Crossbar of a camera gimbal. It turns with the roll motor and carries two forward arms that hold the camera between them. Datum: roll axis; y across, z up, mm.

- Roll motor's turning face: 12 mm spigot 1.5 high, M2.5 threads on a 24 circle. A harness comes through the hollow shaft.
- Two arms butt against the front, centred at y -77 and y 80. Each has M3 threads at z ±5 and 2.5 mm dowels at z ±10.5, and the dowels must hold both arms in line.
- Two fixed pillars, 6 across, stand at y ±8.5, z 27.2. The bar must meet them at 36 degrees of roll each way, with the motor pushing at 0.2 N m.
- The roll motor turns everything, about 0.84 kg in all, so mass far from the axis counts. Flexing shows in the picture.
- 60 a year.

Stiffness with little mass at the ends suggests a flat bar on edge: 164 mm long, 28 high and 6 thick, milled from 6061. A 36 mm disc at the axis seats the motor, and its 12 mm bore takes the spigot and passes the harness.

Four windows, 19 mm high, remove metal from the middle of the bar's height, where it adds least to bending stiffness. Strips of 4.5 mm remain above and below.

The bar's own edge is the roll stop. At 36 degrees it meets a pillar about 23 mm from the axis, and the windows start at 24, so the contact lands beside solid metal. The force is only 0.2 N m / 23 mm = 9 N.

The upper dowel hole of each pair is round, 2.52 mm, and places the arm with 0.02 mm of play. The lower one is an upright slot, 2.54 mm wide and 3.5 mm long, which only keeps the arm from turning: the play lets it turn by 0.03 mm in 21, or 0.08 degrees, so the arms stay in line. If both holes were round, their spacing would have to match that of the arm's dowels within 0.02 mm. Bar and arm are milled separately, and at 60 a year some can miss that, even if the first piece fits; the slot allows 0.5 mm either way. The fit of hole and slot on the dowels should be tried on the first piece.

The part in build123d (millimetres):

```python
"""Yoke bar, drawn flat: x here is the datum's y (across) and y its z (up). The arms butt against z = 0, the front; the motor sits on z = 6."""

import math
from build123d import *

CLEAR = {2.5: 2.9, 3: 3.4}  # clearance holes
LEAD_IN = 0.3
DOWEL_PLAY = 0.02
SLOT_PLAY, SLOT_TRAVEL = 0.04, 1  # the lower dowel's room across and along its slot
TILT_Y, IDLER_Y = -74, 77
WALL_T = 6
ROTOR_DISC = 36
LINK_W = 28
ROTOR_PCD = 24
ROTOR_PILOT = 12
POST_SCREWS = 16
LINK_SCREWS = 10
LINK_DOWELS = 21
LINK_DOWEL = (2.5, 8)
YOKE_OVERHANG = 0.5
YOKE_WINDOWS = ((-69, -48), (-44, -24), (24, 46), (50, 72))
YOKE_WINDOW_H = 19


def bolt_circle(pcd, count=4, start=45):
    return [(pcd / 2 * math.cos(a), pcd / 2 * math.sin(a)) for a in (math.radians(start + 360 * k / count) for k in range(count))]


def half_section(points):
    """A turned piece's half section from (radius, z) corners."""
    with BuildSketch(Plane.XZ) as section:
        Polygon(*points, align=None)
    return section.sketch


def discs(points, d, z=0):
    with BuildSketch(Plane.XY.offset(z)) as sketch:
        with Locations(*points):
            Circle(d / 2)
    return sketch.sketch


def lead_in(d, z, inward):
    """The chamfer at the mouth of a bore, which runs from z upward (1) or downward (-1)."""
    with BuildPart() as cone:
        revolve(half_section([(0, z), (d / 2 + LEAD_IN, z), (d / 2, z + inward * LEAD_IN), (0, z + inward * LEAD_IN)]), Axis.Z)
    return cone.part


POST_PAIR, LINK_PAIR, DOWEL_PAIR = ((apart / 2, -apart / 2) for apart in (POST_SCREWS, LINK_SCREWS, LINK_DOWELS))
YOKE_HOLES, YOKE_DOWELS = ([(y, z) for y in (TILT_Y - WALL_T / 2, IDLER_Y + WALL_T / 2) for z in pair] for pair in (LINK_PAIR, DOWEL_PAIR))


def link_plan(disc, start, end):
    """A bar along x with a round seat at the origin."""
    with BuildSketch() as plan:
        Circle(disc / 2)
        with Locations(((start + end) / 2, 0)):
            Rectangle(end - start, LINK_W)
        fillet(plan.vertices().filter_by(lambda v: abs(abs(v.Y) - LINK_W / 2) < 0.01 and abs(math.hypot(v.X, v.Y) - disc / 2) < 0.01), 8)
    return plan.sketch


def rotor_seat():
    """What is cut from a wall to take a motor's bell."""
    with BuildPart() as cut:
        extrude(discs([(0, 0)], ROTOR_PILOT), WALL_T)
        add([lead_in(ROTOR_PILOT, 0, 1), lead_in(ROTOR_PILOT, WALL_T, -1)])
        extrude(discs(bolt_circle(ROTOR_PCD), CLEAR[2.5]), WALL_T)
    return cut.part


def lattice(spans):
    with BuildSketch() as windows:
        for start, end in spans:
            with Locations(((start + end) / 2, 0)):
                RectangleRounded(end - start, YOKE_WINDOW_H, 3.5)
    return windows.sketch


def dowel_slots(points, d):
    """Upright slots for the lower dowels; each points at the round hole above it, whatever the dowels' exact distance."""
    with BuildSketch() as sketch:
        with Locations(*points):
            SlotCenterToCenter(SLOT_TRAVEL, d + SLOT_PLAY, rotation=90)
    return sketch.sketch


with BuildPart() as bar:
    extrude(link_plan(ROTOR_DISC, TILT_Y - WALL_T - YOKE_OVERHANG, IDLER_Y + WALL_T + YOKE_OVERHANG), WALL_T)
    add(rotor_seat(), mode=Mode.SUBTRACT)
    extrude(lattice(YOKE_WINDOWS), WALL_T, mode=Mode.SUBTRACT)
    extrude(discs(YOKE_HOLES, CLEAR[3]), WALL_T, mode=Mode.SUBTRACT)
    extrude(discs(YOKE_DOWELS[::2], LINK_DOWEL[0] + DOWEL_PLAY), WALL_T, mode=Mode.SUBTRACT)  # the upper dowels
    extrude(dowel_slots(YOKE_DOWELS[1::2], LINK_DOWEL[0]), WALL_T, mode=Mode.SUBTRACT)

result = bar.part
```
